This is the rotor shaft of a 2000 Nm direct-drive motor. Zero is the mounting flange's face; positive is into the motor.

- -170 to 0: customer's keyless hub, 90 m6, with an M24 centre thread.
- 7 to 16: a seal for a 100 mm shaft.
- 22 to 56: bearing 6220, fixed. 548.5 to 572.5: bearing 6020. Both bores are 100, and both inner rings must be held both ways.
- 69 to 516: a stack of steel rings, bore 200.00, shrunk on from the front. A key 18 x 11 x 431, centred at 292.5, stands 4 mm into them.
- 584: the end face, which takes an encoder stub with a 24 mm pilot, 5 long, and an M16 thread.

Peak torque is 3700 Nm. A radial load of 3 kN acts at -100. The shaft must survive 1000 rpm. 300 a year.

The hub end is the thinnest part that carries the torque: 16 × 3.7e6 / (π × 90³) = 26 MPa. The radial load adds 300 Nm at the shoulder, about 4 MPa in bending. Plain C45 is ample for strength, turned from both ends. Left at its 200 HB or so it is too soft for the seal, whose lip would wear a groove in it: a seal's track needs 45 HRC, or 55 above 4 m/s, and at 1000 rpm this one runs at 5.2 m/s. So the track from 7 to 16 is induction-hardened to at least 55 HRC, which C45 reaches, then plunge-ground. The front circlip's groove begins only 2.85 behind it, and is turned after the hardening, so that its edge can't crack in the quench.

The diameters rise toward the rings, so everything for the front slides on from there: 90, then 100 for seal and bearing, 116 as the bearing's shoulder, then the ring seat. That seat is 200.08, for a shrink of 0.04 a side, and ends at a 210 collar that stops the stack at 516. Behind it the shaft drops to 116 and 100 for the rear bearing.

Each bearing sits between its shoulder and a circlip in a 96.5 groove. The keyway is 7 deep, so the 11 mm key stands out by 4. A 2 mm fillet eases the hub's shoulder. The bearing, ring and hub seats are ground in one holding, to keep them concentric.

CAD program (FreeCAD, mm):

```python
"""Solid shaft."""

import math
import FreeCAD as App
import Part
from FreeCAD import Vector

PITCH = {16: 2, 24: 3}
TAP_DRILL = {16: 14, 24: 21}
DRILL_POINT = math.tan(math.radians(20))
LEAD_IN = 0.5
SHRINK = 0.04
TIGHT = 0.01
ROW = 23  # the core grows by one row of magnets for each 100 N m
SEAT_R = 100
BALANCE_T = 5
COLLAR_R, COLLAR_LEN = 105, 6
KEY_W, KEY_H, KEY_DEEP, KEY_SHORT = 18, 11, 7, 6  # DIN 6885 A; the key is 6 shorter than the core
B6020 = (100, 150, 24)
B6220 = (100, 180, 34)
CIRCLIP, CLIP_PLAY = (96.5, 3), 0.15  # DIN 471: groove, thickness
END_R, END_LEN, END_THREAD, END_CONE_R = 45 + TIGHT, 170, 50, 18  # 90 m6 x 170, centre hole DIN 332-D M24
SHOULDER_R = 58
END_FILLET = 2
JOURNAL_END = 21.5
MANDREL_D, MANDREL_THREAD, PILOT_D, PILOT_LEN = 16, 28, 24, 5  # the far end takes the mandrel that guides the rotor in, and then the encoder's stub

FIXED_BEARING_Z = 22  # the bearing's front face
FRONT = 35  # length of the DE shield
LENGTH = 527.5  # of the housing
ROWS = 19
GAP = 51.5  # from the core to the housing's far end
PLAIN_BEARING_Z = -14

back = FRONT + LENGTH
core = ROWS * ROW
core_end = back - GAP
core_start = core_end - core


def outline(points):
    """A polygon in XZ; a third number chamfers that square corner, or rounds it if negative."""
    corners = [Vector(point[0], 0, point[1]) for point in points]
    sizes = [point[2] if len(point) == 3 else 0 for point in points]
    edges, ends = [], []
    for i, (corner, size) in enumerate(zip(corners, sizes)):
        to_last = (corners[i - 1] - corner).normalize()
        to_next = (corners[(i + 1) % len(corners)] - corner).normalize()
        ends.append((corner + to_last * abs(size), corner + to_next * abs(size)))
    for i, (start, end) in enumerate(ends):
        if sizes[i] > 0:
            edges.append(Part.LineSegment(start, end).toShape())
        elif sizes[i] < 0:
            centre = start + end - corners[i]
            middle = centre + (corners[i] - centre).normalize() * -sizes[i]
            edges.append(Part.Arc(start, middle, end).toShape())
        edges.append(Part.LineSegment(end, ends[(i + 1) % len(ends)][0]).toShape())
    return Part.Face(Part.Wire(edges))


def drill_depth(d, thread):
    return thread + 2 * PITCH[d]


def tapped(d, thread):
    """Radius and depth along a tapped hole, from the end of its thread to its point."""
    core_r, depth = TAP_DRILL[d] / 2, drill_depth(d, thread)
    return [(d / 2, thread), (core_r, thread), (core_r, depth), (0, depth + core_r * DRILL_POINT)]


def journal(bearing):
    return bearing[0] / 2 + TIGHT


def circlip_groove(r, z):
    groove, thickness = CIRCLIP
    end = z + thickness + CLIP_PLAY
    return [(r, z), (groove / 2, z), (groove / 2, end), (r, end)]


def rotor_seat(start):
    """From the front of the rotor's seat to the back of its collar."""
    collar_z = core_end + BALANCE_T
    return [(SEAT_R + SHRINK, start, 1), (SEAT_R + SHRINK, collar_z), (COLLAR_R, collar_z, LEAD_IN), (COLLAR_R, collar_z + COLLAR_LEN, 1)]


def coaxial_tail():
    r, bearing_z = journal(B6020), back + PLAIN_BEARING_Z
    return [
        (SHOULDER_R, core_end + BALANCE_T + COLLAR_LEN),
        (SHOULDER_R, bearing_z, LEAD_IN),
        (r, bearing_z),
        *circlip_groove(r, bearing_z + B6020[2]),
        (r, back + JOURNAL_END, 1),
    ]


def shaft_outside():
    r, shoulder_z, seat_z = journal(B6220), FIXED_BEARING_Z + B6220[2], core_start - BALANCE_T - 1
    return [
        (END_R, -END_LEN, 1.5),
        (END_R, 0, -END_FILLET),
        (r, 0, 1),
        *circlip_groove(r, FIXED_BEARING_Z - CIRCLIP[1] - CLIP_PLAY),
        (r, shoulder_z),
        (SHOULDER_R, shoulder_z, LEAD_IN),
        (SHOULDER_R, seat_z),
        *rotor_seat(seat_z),
        *coaxial_tail(),
    ]


def centre_hole():
    """The centre hole, from the drive end."""
    cone_depth = (END_CONE_R - 24 / 2) / math.tan(math.radians(30))
    return [(END_CONE_R, -END_LEN), (24 / 2, -END_LEN + cone_depth), *((r, -END_LEN + depth) for r, depth in tapped(24, END_THREAD))]


def mandrel_hole(end_z):
    """The pilot and thread in the far end, from its face."""
    pilot_z = end_z - PILOT_LEN - 1
    return [
        (PILOT_D / 2 + LEAD_IN, end_z),
        (PILOT_D / 2, end_z - LEAD_IN),
        (PILOT_D / 2, pilot_z),
        (MANDREL_D / 2, pilot_z),
        *((r, end_z - depth) for r, depth in tapped(MANDREL_D, MANDREL_THREAD)),
    ]


def keyway():
    x, middle_z = SEAT_R - KEY_DEEP, core_start + core / 2
    r, half = KEY_W / 2, (core - KEY_SHORT - KEY_W) / 2
    z0, z1 = middle_z - half, middle_z + half
    slot = Part.Wire([
        Part.LineSegment(Vector(x, -r, z0), Vector(x, -r, z1)).toShape(),
        Part.Arc(Vector(x, -r, z1), Vector(x, 0, z1 + r), Vector(x, r, z1)).toShape(),
        Part.LineSegment(Vector(x, r, z1), Vector(x, r, z0)).toShape(),
        Part.Arc(Vector(x, r, z0), Vector(x, 0, z0 - r), Vector(x, -r, z0)).toShape(),
    ])
    return Part.Face(slot).extrude(Vector(KEY_H, 0, 0))


outside = shaft_outside()  # the seal's track, z = 7 to 16, is induction-hardened to 55 HRC and plunge-ground
end_z = outside[-1][1]
profile = outline([*outside, *mandrel_hole(end_z), *centre_hole()[::-1]])
shaft = profile.revolve(Vector(0, 0, 0), Vector(0, 0, 1), 360)

result = shaft.cut(keyway())
Part.show(result)
```
